A robot's carriage runs on two profile rails along the top of a rolled steel tube, 250 wide with a 6 mm wall. This part gives one rail its seat.

- Rail: 23 wide, 2,100 long, held by 35 M6 screws at 60 mm pitch, the first 30 mm from the end. The screws reach 12 mm below the seat.
- The seat lies 6 mm above the tube's top, its centreline 95 mm from the tube's middle.
- One flank of the rail needs a straight edge to be pushed against. The guide blocks pass 5.5 mm above the seat.
- The tube's top is bowed and slightly twisted as delivered.
- Load: up to 9 kN of upward pull on the rail, nearly all of it at one guide block.
- Dry indoor use. 120 a year.

The tube can't be trusted for straightness, so the seat has to be cut after this part is on it. That calls for weldable S235 flat bar with 6 mm to spare on the seat, welded to the tube, stress-relieved and then milled. Seat and shoulder are cut in one set-up, so they are true to each other.

The finished pad is 30 wide: the 23 mm rail plus 3.5 mm each side. On one side that strip rises 3 mm as the shoulder, and the blocks still clear it by 2.5 mm.

The 35 M6 threads go right through the 6 mm pad and on into the tube's 6 mm wall, so each screw holds in 12 mm of steel. If one screw takes the whole 9 kN, it sees 9,000 / 20.1 = 448 MPa, which a class 8.8 screw carries.

The model, in FreeCAD:

```python
"""Rail pad; z = 0 is the tube's top, x = 0 the rail's centreline, 95 mm from the tube's middle, and y = 0 the middle of the rail's length."""

import FreeCAD as App
import Part
from FreeCAD import Vector


def spaced(count, pitch, middle=0):
    return [middle + (k - (count - 1) / 2) * pitch for k in range(count)]


GUIDE_WIDTH = 23
RAIL_PITCH = 60
Y_RAIL_L, Y_RAIL_SCREWS = 2100, spaced(35, RAIL_PITCH)
SHOULDER_W, SHOULDER_H = 3.5, 3  # the milled edge that a master rail is pushed against
PAD_T = 6
PAD_W = GUIDE_WIDTH + 2 * SHOULDER_W
PAD = [(-PAD_W / 2, 0), (-PAD_W / 2, PAD_T + SHOULDER_H), (-GUIDE_WIDTH / 2, PAD_T + SHOULDER_H), (-GUIDE_WIDTH / 2, PAD_T), (PAD_W / 2, PAD_T), (PAD_W / 2, 0)]
SCREW_D = 6

points = [Vector(x, -Y_RAIL_L / 2, z) for x, z in PAD]
profile = Part.Face(Part.makePolygon(points + points[:1]))
pad = profile.extrude(Vector(0, Y_RAIL_L, 0))

holes = [Part.makeCylinder(SCREW_D / 2, PAD_T, Vector(0, y, PAD_T), Vector(0, 0, -1)) for y in Y_RAIL_SCREWS]

result = pad.cut(holes)
Part.show(result)
```
